Design the body that nods in a robot's wrist fork and houses the last joint's motor. The origin is where axes 5 (along y) and 6 (along x, forward) cross.

- Fork: ears' inner faces at y = ±34 mm, floor at x = -75 mm; swing ±130°.
- Axis 5 reducer: output face at y = -30 mm, 36 mm across, seven M3 threads and a 3 mm dowel on a 24 mm circle. Its fixed case, 48 mm across, ends at y = -33 mm. Peak torque 30 Nm.
- Idle side: a 25 × 37 × 7 mm bearing from y = 25 to 32 mm, floating. Cables enter through its bore.
- Axis 6 reducer: seats at x = 53 mm, 42 mm pilot, four M3 on a 56 mm circle.
- Its motor: 38 mm stator at x = 34 to 49, 16 mm rear bearing at 28 to 33, 35 mm brake and encoder behind, on three M2 on a 28 mm circle.
- The brake must be reachable from behind.
- At zero, a 4 mm gauge pin drops through the idle side's ear, 24 mm before axis 5 and 24 mm above it.
- The body must be earthed: a wire comes in with the cables and ends in an M3 ring terminal.
- 40 a year.

Two sets of bearing seats must stand square to each other, so I mill the body from solid 6061-T6. At 40 a year a casting would still need nearly every face machined.

The body is 64 mm wide, which leaves 2 mm to each ear and 1 mm to the case of the axis 5 reducer. Its rear edges are rounded to 9 mm, so the back swings within 39 mm of axis 5.

On the reducer side a 2 mm recess centres the output. Behind it stands a 7 mm floor for the seven screws and the dowel. A 32 mm cross bore lets a key reach those screws through the bearing seat on the other side, and later lets the cables in. That seat is 7.5 mm deep, so the bearing can float by 0.5 mm.

From the front, stepped bores take reducer, stator and rear bearing, with a 2 mm lip behind the bearing. From the back, a 42 mm bore gives access to brake and encoder; a press-in cap can close it. A reamed 4 mm hole takes a gauge pin for setting zero. An M3 thread in the middle of the 7 mm floor holds the earth terminal.

The model, in build123d:

```python
"""Tilt housing. Z runs forward along axis 6 and -X points up; z = 0 is the seat of axis 6's reducer, 53 mm before axis 5."""

from collections import namedtuple
from itertools import accumulate
from build123d import *

X, Y, Z = Vector(1, 0, 0), Vector(0, 1, 0), Vector(0, 0, 1)
ORIGIN = Vector(0, 0, 0)
HANGING = (Align.CENTER, Align.CENTER, Align.MAX)
PITCH = {2: 0.4, 3: 0.5, 4: 0.7, 5: 0.8, 6: 1, 8: 1.25, 10: 1.5, 12: 1.75, 24: 3}  # ISO 261
CLEAR = {2: 2.4, 3: 3.4, 4: 4.5, 5: 5.5, 6: 6.6, 8: 9, 10: 11, 12: 13.5}  # ISO 273
Bearing = namedtuple("Bearing", "name bore outer width")
B688 = Bearing("688", 8, 16, 5)
B6805 = Bearing("6805", 25, 37, 7)
END_PLAY = 0.5  # the outer rings of the idle side's and the motor's rear bearing slide in H7 seats; the idle side's stands this far off its floor
LEAD_IN = 0.5
Holes = namedtuple("Holes", "mouths out d depth kind")
Pocket = namedtuple("Pocket", "floor out along length width radius height")


def ring(centre, out, circle, count, start=0):
    """Points on a pitch circle about the direction out."""
    across = Y if abs(out.X) > 0.9 else X
    return [Vector(centre) + across.rotate(Axis(ORIGIN, out), start + k * 360 / count) * (circle / 2) for k in range(count)]


def block(x0, x1, y0, y1, z0, z1, mode=Mode.ADD):
    with Locations(((x0 + x1) / 2, (y0 + y1) / 2, (z0 + z1) / 2)):
        Box(abs(x1 - x0), abs(y1 - y0), abs(z1 - z0), mode=mode)


def turned(points, mode=Mode.ADD):
    """Revolves the outline (diameter, z) about Z."""
    with BuildSketch(Plane.XZ) as outline:
        Polygon(*[(d / 2, z) for d, z in points], align=None)
    revolve(outline.sketch, Axis.Z, mode=mode)


def hole_outline(holes):
    d, depth = holes.d, holes.depth
    if holes.kind == "tap":  # the core hole runs three pitches past the thread
        core, end = round(d - PITCH[d] + 0.01, 1), depth + 3 * PITCH[d]
        return [(0, 0), (d, 0), (d, -depth), (core, -depth), (core, -end), (0, -end)]
    if holes.kind == "seat":
        return [(0, 0), (d + 2 * LEAD_IN, 0), (d, -LEAD_IN), (d, -depth), (0, -depth)]
    return [(0, 0), (d, 0), (d, -depth), (0, -depth)]


def cutters(feature):
    with BuildPart() as cutter:
        if isinstance(feature, Pocket):
            with BuildSketch():
                RectangleRounded(feature.length, feature.width, feature.radius)
            extrude(amount=feature.height)
            planes = [Plane(Vector(feature.floor), feature.along, feature.out)]
        else:
            turned(hole_outline(feature))
            planes = [Plane(Vector(mouth), z_dir=feature.out) for mouth in feature.mouths]
    return [plane * cutter.solid() for plane in planes]


def machine(features):
    """Cuts pockets and holes into the part that is being built."""
    add([cutter for feature in features for cutter in cutters(feature)], mode=Mode.SUBTRACT)


WRIST = 82
Reducer = namedtuple("Reducer", "body flange nose flange_t pilot pilot_t out out_t proud out_circle out_screw case_circle case_screw count hollow shaft seal seal_t screws dowels")
GEAR_14 = Reducer(48, 64, 11, 6, 30, 1, 36, 8, 3, 24, 3, 56, 3, 4, 0, 8, 0, 0, range(45, 360, 45), (0,))
GEAR_TOOL = GEAR_14._replace(pilot=42, pilot_t=3, out_circle=30, seal=12, seal_t=3, screws=(75, 105, 165, 195, 255, 285), dowels=(180,))
DOWEL_D = 3
DOWEL_CIRCLE = 24
OUTPUT_PILOT = 2
Motor = namedtuple("Motor", "gear bearing tube flange_t stator stator_bore stator_l collar hollow brake brake_l encoder_l circle screw screw_l lead wave nose guard_bore guard_seal_t bond")
MOTOR_38 = Motor(GEAR_TOOL, B688, 0, 0, 38, 22, 15, 10, 0, 35, 9, 5, 28, 2, 16, 2, 8.5, 12.5, 0, 0, 0)
AIR_GAP = 0.5
SPRING_ROOM = 0.8
BEARING_LIP = 2


def motor_levels(motor):
    """z of the stator's front and back, the bearing wall's front and back, and the backs of brake and encoder."""
    return [-z for z in accumulate((motor.gear.pilot_t + 1, motor.stator_l, 1, motor.bearing.width + BEARING_LIP, motor.brake_l, motor.encoder_l))]


def shield_levels(motor):
    """z of the end shield's back, the floors of its bearing and seal seats, its front, and the back of the wave generator's hub."""
    return list(accumulate((-motor.gear.pilot_t - 0.5, motor.bearing.width + SPRING_ROOM, motor.gear.seal_t, 1, AIR_GAP)))


def case_points(gear, centre=ORIGIN, out=Z):
    return ring(centre, out, gear.case_circle, gear.count, 180 / gear.count)


def output_points(gear, centre=ORIGIN, out=Z, turn=0):
    return [p for angle in gear.screws for p in ring(centre, out, gear.out_circle, 1, angle + turn)]


def dowel_points(gear, centre=ORIGIN, out=Z, turn=0):
    return [p for angle in gear.dowels for p in ring(centre, out, DOWEL_CIRCLE, 1, angle + turn)]


def motor_seats(motor):
    """The bore of a motor's housing, from the reducer's face to the back of the bearing wall. The lip behind the bearing centres the brake."""
    gear, bearing = motor.gear, motor.bearing
    _, stator_back, wall, wall_back, _, _ = motor_levels(motor)
    step, seat = shield_levels(motor)[0], bearing.outer + motor.bond
    return [(gear.pilot + 1, 0), (gear.pilot, -LEAD_IN), (gear.pilot, step), (motor.stator + 1, step), (motor.stator, step - LEAD_IN), (motor.stator, stator_back),
            (motor.stator - 3, stator_back), (motor.stator - 3, wall), (seat + 1, wall), (seat, wall - LEAD_IN), (seat, wall - bearing.width),
            (brake_pilot(motor), wall - bearing.width), (brake_pilot(motor), wall_back)]


def brake_pilot(motor):
    return motor.bearing.outer - 2.5


def lead_points(motor, z):
    """Where the leads of stator, brake and encoder pass."""
    return ring(Z * z, Z, motor.circle, 3, 60)


def motor_wall_holes(motor):
    wall_back, wall_t = motor_levels(motor)[3], motor.bearing.width + BEARING_LIP
    return [Holes(ring(Z * wall_back, Z, motor.circle, 3), -Z, motor.screw, wall_t + 1, "tap"), Holes(lead_points(motor, wall_back)[:1], -Z, motor.lead + 1, wall_t + 1, "drill")]


GAUGE_D = 4


def gauge_hole(mouth, depth):
    return Holes([mouth], Y, GAUGE_D, depth, "ream")


Trunnion = namedtuple("Trunnion", "bearing bore pilot pilot_l shoulder reach flange flange_t circle screw")
TRUNNION_25 = Trunnion(B6805, 18, 38, 7, 28, 9, 54, 3, 46, 3)


def output_seat(gear, face, out, wall, turn=0):
    """Pilot recess and screw holes for a reducer's output."""
    return {"output pilot": Holes([face + out * OUTPUT_PILOT], out, gear.out, OUTPUT_PILOT, "seat"), "output screws": Holes(output_points(gear, face, out, turn), out, CLEAR[gear.out_screw], wall + 3, "drill")}


def drive_depth(motor):
    return motor.gear.nose + motor.gear.flange_t + motor.flange_t


WRIST_GAP = 34
WRIST_WEB = WRIST_GAP + TRUNNION_25.pilot_l
GAUGE_5 = 24  # before the wrist centre, and above it
TILT_D, TILT_BACK, TILT_HUB, TILT_CAP, FLANGE_T = 64, 28, 30, 42, 12
TILT_FACE = WRIST - FLANGE_T - drive_depth(MOTOR_38)
TILT_CENTRE = -Z * TILT_FACE
AXIS_5_FACE, TILT_WALL = GEAR_14.nose - WRIST_WEB, 7
TILT_CUTS = {
    **output_seat(GEAR_14, TILT_CENTRE + Y * AXIS_5_FACE, -Y, TILT_WALL, 90),
    "dowel": Holes(dowel_points(GEAR_14, TILT_CENTRE + Y * AXIS_5_FACE, -Y, 90), -Y, DOWEL_D, TILT_WALL + 1, "ream"),
    "earth screw": Holes([TILT_CENTRE + Y * AXIS_5_FACE], -Y, 3, TILT_WALL + 1.5, "tap"),
    "gauge": gauge_hole(TILT_CENTRE + (-GAUGE_5, TILT_D / 2, GAUGE_5), 6),
    "bearing": Holes([TILT_CENTRE + Y * TILT_D / 2], Y, B6805.outer, B6805.width + END_PLAY, "seat"),
    "screw face": Holes([TILT_CENTRE + Y * (TILT_D / 2 - B6805.width)], Y, 32, TILT_D / 2 - B6805.width - AXIS_5_FACE - TILT_WALL, "clear"),
    "brake room": Holes([TILT_CENTRE - Z * TILT_BACK], -Z, TILT_CAP, TILT_FACE + TILT_BACK + motor_levels(MOTOR_38)[3], "seat"),
    "drive screws": Holes(case_points(GEAR_TOOL), Z, 3, 8, "tap"),
}

with BuildPart() as part:
    block(-TILT_D / 2, TILT_D / 2, -TILT_D / 2, TILT_D / 2, -TILT_FACE - TILT_BACK, TILT_HUB - TILT_FACE)
    fillet(part.edges().filter_by(Axis.Y).group_by(Axis.Z)[0], 9)
    Cylinder(TILT_D / 2 - 0.25, TILT_FACE, align=HANGING)
    seats = motor_seats(MOTOR_38)
    turned([(0, 0), *seats, (0, seats[-1][1])], Mode.SUBTRACT)
    machine([*TILT_CUTS.values(), *motor_wall_holes(MOTOR_38)])

result = part.part
```
